This rod carries the push of a prosthetic knee's linkage into an air cylinder. Heights in mm from the pin at its top.
- Pin: 3 × 12 dowel, held in the rod. A connecting rod, 6 thick with an eye of radius 3.8, swings 36° on it.
- Guide: a PTFE-lined bush for an 8 mm f7 shaft, with a lip seal and a wiper. The rod slides through them at every step, by 31 when the knee bends fully.
- At the bottom of the stroke the pin stands 6 above the guide's face, inside a well 15.5 across.
- Piston: the rod's end sits in an 8.05 bore, 57.5 below the pin. An M5 screw from below reaches 7.5 into the rod.
- The rod goes in from above, end first, through the seals.
- Load: 960 N of push.
- 1,000 a year, with sweat and dust outside the wiper.

Seals and a lined bush last only on a hard, smooth shaft, so the rod is 42CrMo4, turned, slotted, hardened, ground to 7.96 mm and chromed to size.

The fork is 13.2 mm across, to dip into the well, and milled to 12 mm over its sides, the pin's length. Its slot is 6.4 mm wide and ends 4.3 mm below the pin, which clears the eye by 0.5. The slot's root, with its corners rounded to 0.5 mm, has about 26 mm² left, which the push alone loads to 960 / 26 = 37 MPa. A cone brings the fork down to the shaft within 5.6 mm of the pin, so it just stays off the guide at the bottom of the stroke.

The lower end has a slim lead, 0.45 mm deep over 1.3 mm, which opens the seal lips without cutting them. Below, an M5 thread 9 mm deep takes the piston's screw.

The model, in FreeCAD:

```python
"""Piston rod."""

import math

import FreeCAD as App
import Part
from FreeCAD import Vector

PIN_F = (0, 136.5)  # connecting rod on the piston rod
PIN_D = 3
PIN_L = 12
PIN_SEAT = PIN_D - 0.02
POINT = math.tan(math.radians(31))  # a drill point's height for each mm of radius
ROD_D = 7.96
ROD_FOOT = 79
ROD_LEAD = 0.45
ROD_LEAD_L = 1.3
ROD_TAP, ROD_DRILL, ROD_DRILL_DEPTH = 9, 4.2, 11.5
CLEVIS_D, CLEVIS_CONE, CLEVIS_FULL, CLEVIS_TOP, CLEVIS_ROUND, CLEVIS_SLOT, CLEVIS_FLOOR, CLEVIS_ROOT = 13.2, -5.6, -2.6, 4.5, 2, 6.4, -4.3, 0.5  # from F
PISTON_SCREW = 5


def turned_rod(foot):
    round_x = CLEVIS_D / 2 - CLEVIS_ROUND
    round_z = CLEVIS_TOP - CLEVIS_ROUND
    diagonal = CLEVIS_ROUND * math.sqrt(0.5)
    sides = Part.makePolygon([
        Vector(round_x, 0, CLEVIS_TOP),
        Vector(0, 0, CLEVIS_TOP),
        Vector(0, 0, foot),
        Vector(ROD_D / 2 - ROD_LEAD, 0, foot),
        Vector(ROD_D / 2, 0, foot + ROD_LEAD_L),
        Vector(ROD_D / 2, 0, CLEVIS_CONE),
        Vector(CLEVIS_D / 2, 0, CLEVIS_FULL),
        Vector(CLEVIS_D / 2, 0, round_z),
    ])
    corner = Part.Arc(
        Vector(CLEVIS_D / 2, 0, round_z),
        Vector(round_x + diagonal, 0, round_z + diagonal),
        Vector(round_x, 0, CLEVIS_TOP),
    ).toShape()
    profile = Part.Face(Part.Wire(sides.Edges + [corner]))
    return profile.revolve(Vector(0, 0, 0), Vector(0, 0, 1), 360)


def clevis_slot():
    slot = Part.makeBox(2 * CLEVIS_D, CLEVIS_SLOT, CLEVIS_D - CLEVIS_FLOOR,
                        Vector(-CLEVIS_D, -CLEVIS_SLOT / 2, CLEVIS_FLOOR))
    roots = [e for e in slot.Edges
             if abs(e.CenterOfMass.z - CLEVIS_FLOOR) < 1e-4 and abs(e.CenterOfMass.x) < 1e-4]
    return slot.makeFillet(CLEVIS_ROOT, roots)


foot = ROD_FOOT - PIN_F[1]
rod = turned_rod(foot)
rod = rod.common(Part.makeBox(2 * CLEVIS_D, PIN_L, -3 * foot, Vector(-CLEVIS_D, -PIN_L / 2, 1.5 * foot)))
rod = rod.cut(clevis_slot())
rod = rod.cut(Part.makeCylinder(PIN_SEAT / 2, CLEVIS_D, Vector(0, -CLEVIS_D / 2, 0), Vector(0, 1, 0)))

# The tapping hole with its drill point, up from the foot
rod = rod.cut(Part.makeCylinder(ROD_DRILL / 2, ROD_DRILL_DEPTH, Vector(0, 0, foot)))
rod = rod.cut(Part.makeCone(ROD_DRILL / 2, 0, POINT * ROD_DRILL / 2, Vector(0, 0, foot + ROD_DRILL_DEPTH)))
rod = rod.cut(Part.makeCylinder(PISTON_SCREW / 2, ROD_TAP, Vector(0, 0, foot)))

result = rod
Part.show(result)
```
